Squeezing this piece against the grip of an air tool opens the air valve. Sizes in mm from its pivot pin.
- Pin: 3 across, 20 long, through a lug 16.5 wide. Beside the lug there is room 9.5 ahead of the pin and 4.5 below it.
- Valve stem: a 5 mm domed end, 18 ahead. Its top stands 12.5 above the pin when shut and must go down 4.8. It pushes back with 28 N and lifts the lever on release.
- Grip: round, about 38 across, axis 11.5 below the pin, from 27.5 to 87.5 ahead. The pressed lever should lie along it.
- The fingers should need less than 30 N. They may squeeze with 100 N.
- It must not flop open past about 10 degrees above rest.
- Wet, gritty, gloved use. 6,000 a year.

A thin channel does this job, so I blank and form it from 1.5 mm C45 sheet, then harden, tumble and zinc plate it.

The blade reaches 75 mm from the pin. Against the stem at 18 mm that is a ratio of 4.2, so 28 N becomes 6.7 N at the tip before friction. The lever turns 14.5 degrees from rest to flat on the grip, which gives the stem its 4.8 mm. From there the grip carries the squeeze, not the valve.

The top is crowned to 17 mm radius, which stiffens the sheet and lets it sit over the round grip. The blade is 16 mm wide, narrowing to a rounded tip.

Two ears make it 20 mm wide at the pin, with 17 mm between them for the lug. Their 3.3 mm holes are pierced after forming so that they line up. The heel runs 6.5 mm behind the pin and meets the body 8 degrees above rest.

The model, in OpenSCAD:

```openscad
// Lever.

$fn = 96;

EDGE = 0.4;
SHEET = 1.5;
CROWN_R = 17;
CROWN_TOP = 9.2;
LEVER_W = 20;
BEND_R = 1.5 * SHEET;  // inside the ears' bends
LEVER_TIP = 75;
LEVER_HEEL = 6.5;
BLADE_W = 16;
TIP_W = 13;
TIP_L = 11;
EAR_FRONT = 8.8;
EAR_DROP = 3.2;
EAR_FRONT_R = 6;
EAR_REAR_R = 3;
EAR_HOLE = 3.3;

eps = 0.01;

// The crowned channel, inset from the lever's outer face, with legs that reach drop below the pin.
module lever_section(inset, drop) {
    bend = BEND_R + SHEET - inset;
    intersection() {
        offset(r = bend) offset(delta = -bend)
            intersection() {
                translate([0, CROWN_TOP - CROWN_R])
                    circle(CROWN_R - inset, $fn = 192);
                square([LEVER_W - 2 * inset, 4 * CROWN_R], center = true);
            }
        translate([-LEVER_W, -drop])
            square([2 * LEVER_W, drop + CROWN_TOP + 1]);
    }
}

// outline from above
module plan() {
    offset(r = -EDGE) offset(delta = EDGE)
        union() {
            polygon([
                [LEVER_HEEL, LEVER_W],
                [-EAR_FRONT, LEVER_W],
                [-EAR_FRONT, BLADE_W / 2],
                [TIP_L - LEVER_TIP, TIP_W / 2],
                [TIP_L - LEVER_TIP, -TIP_W / 2],
                [-EAR_FRONT, -BLADE_W / 2],
                [-EAR_FRONT, -LEVER_W],
                [LEVER_HEEL, -LEVER_W]
            ]);
            translate([TIP_L - LEVER_TIP, 0])
                scale([1, TIP_W / 2 / TIP_L])
                    circle(TIP_L);
        }
}

// Cutter that rounds the lower corner of both ears, with the corner at the origin.
module ear_corner(radius) {
    rotate([90, 0, 0])
        linear_extrude(LEVER_W + 2, center = true)
            difference() {
                translate([-eps, -eps]) square(radius + eps);
                translate([radius, radius]) circle(radius);
            }
}

module pin_hole() {
    rotate([90, 0, 0])
        cylinder(d = EAR_HOLE, h = 2 * LEVER_W, center = true);
}

module lever() {
    difference() {
        intersection() {
            translate([-LEVER_TIP - 1, 0, 0])
                rotate([90, 0, 90])
                    linear_extrude(2 * (LEVER_TIP + 1))
                        difference() {
                            lever_section(0, EAR_DROP);
                            lever_section(SHEET, 2 * EAR_DROP);
                        }
            translate([0, 0, -CROWN_R])
                linear_extrude(2 * CROWN_R)
                    plan();
        }
        translate([-EAR_FRONT, 0, -EAR_DROP])
            ear_corner(EAR_FRONT_R);
        translate([LEVER_HEEL, 0, -EAR_DROP])
            mirror([1, 0, 0])
                ear_corner(EAR_REAR_R);
        pin_hole();
    }
}

lever();
```
